When the user lets go of an eyelash curler, its lever must swing 42° open and stay there. Datum: top face of the fixed grip, midway between its two wires; z up, lever at -x. Millimetres, tool shut.

- Pivot pin: 2.3 diameter, along y at x = -13, z = 31. The free width between the lever's sides is 2.76.
- Each handle is a pair of touching 2.3 wires, with a groove between them on the side facing the other handle.
- The fixed pair is upright at x = 0. The lever's pair enters its grip at x = -24.2, z = 3.0, and leans 7° so that the handles spread downward.
- Each grip has a pocket in the groove, 1 wide and 3 deep.
- Torque: above 3.4 N·mm open, to beat the weight; below 50 N·mm shut.
- 5,000 cycles; tears and alcohol.
- 500,000 a year.

A hairpin torsion spring fits round the pin and pushes both handles apart. It is stainless 301 wire, which needs no plating, coiled on a spring former and stress relieved.

The width between the lever's sides settles the coil: 0.6 mm wire, close wound for 3.4 turns, is 2.68 mm wide in 2.76 mm. The mean diameter is 4 mm, so the 3.4 mm bore clears the pin.

Its rate is 190,000 × 0.6⁴ / (64 × 4 × 3.4) = 28 N·mm per radian. Wound 44° from free when shut, the coil gives about 22 N·mm, and 32 × 22 / (π × 0.6³) = 1,040 MPa before the curvature factor. Opening uses up 42° of that, so the legs are also set with a bow. An estimated 7 N·mm remains when open, to be tested.

Each leg bends into the groove between its wires, 10.5 mm above the lever's grip and 13.5 mm above the fixed one. The tips reach 2.7 mm into the pockets, which hold them without a fastener.

The model, in FreeCAD:

```python
"""Return spring."""

from math import sin, sqrt, tan
import FreeCAD as App
import Part
from FreeCAD import Vector

WIRE_D = 2.3
PIVOT = Vector(-13, 0, 31)
ARM_RISE = 36
CRANK = 47
HEEL_L = 10.5
HANDLE_L = 22
SPRING_D, LEG_RADII = 0.6, (12, 5)
COIL_R, COIL_PITCH, COIL_TURNS = 2, 0.605, 3  # close wound, on the rivet between the lever's flats
LEG_ANGLES, LEG_LENGTHS = (90, 70), (5.5, 10)  # how the lever's and the frame's leg leave the coil
LEG_LANDS, LEG_SEAT = (10.5, 13.5), 2.7  # each leg joins its two wires above the grip, and ends in its pocket


def turn(angle):
    """A turn about the y axis."""
    return App.Rotation(Vector(0, 1, 0), angle)


ARM = App.Placement(PIVOT, turn(-ARM_RISE))
HANDLE = App.Placement(Vector(-HEEL_L, 0, 0), turn(90 - CRANK)) * App.Placement(
    Vector(0, 0, -HANDLE_L), App.Rotation()
)
GROOVE = sqrt((WIRE_D + SPRING_D) ** 2 - WIRE_D**2) / 2  # where a spring leg lies between two wires


def at(place, x=0, y=0, z=0):
    return place.multVec(Vector(x, y, z))


def rod(path, d):
    """Round wire along a path."""
    first = path.Edges[0]
    start, normal = first.valueAt(first.FirstParameter), first.tangentAt(first.FirstParameter)
    profile = Part.Wire(Part.Circle(start, normal, d / 2).toShape())
    return path.makePipeShell([profile], True, False)


def rounded(corners, radii):
    """The edges of an open polyline, with an arc at each inner corner."""
    edges, start = [], corners[0]
    for before, corner, after, radius in zip(corners, corners[1:], corners[2:], radii):
        back, ahead = (before - corner).normalize(), (after - corner).normalize()
        half = back.getAngle(ahead) / 2
        reach = radius / tan(half)
        arc_start, arc_end = corner + back * reach, corner + ahead * reach
        arc_middle = corner + (back + ahead).normalize() * (radius / sin(half) - radius)
        edges.append(Part.LineSegment(start, arc_start).toShape())
        edges.append(Part.Arc(arc_start, arc_middle, arc_end).toShape())
        start = arc_end
    return [*edges, Part.LineSegment(start, corners[-1]).toShape()]


def spring_path():
    """The coil, and the corners of the lever's leg and the frame's, each from its tip to the coil."""
    width = COIL_PITCH * (COIL_TURNS + sum(LEG_ANGLES) / 360)
    axis = Vector(0, 1, 0)
    x_dir = at(turn(-LEG_ANGLES[0]), z=1)
    helix = Part.makeHelix(COIL_PITCH, width, COIL_R)
    helix.Placement = App.Placement(
        PIVOT - Vector(0, width / 2, 0),
        App.Rotation(x_dir, axis.cross(x_dir), axis, "ZXY"),
    )
    coil = helix.Edges[0]
    ends = (coil.valueAt(coil.FirstParameter), coil.valueAt(coil.LastParameter))
    grips, legs = (ARM * HANDLE, App.Placement()), []
    for end, way, grip, angle, length, lands in zip(ends, (-1, 1), grips, LEG_ANGLES, LEG_LENGTHS, LEG_LANDS):
        tail = [at(grip, -way * GROOVE, 0, z) for z in (-LEG_SEAT, lands)]
        legs.append([*tail, end + at(turn(way * angle), way * length), end])
    return coil, *legs


coil, lever_side, frame_side = spring_path()
path = Part.Wire(
    [
        *rounded(lever_side, LEG_RADII),
        coil,
        *rounded(frame_side[::-1], LEG_RADII[::-1]),
    ]
)

result = rod(path, SPRING_D)
Part.show(result)
```
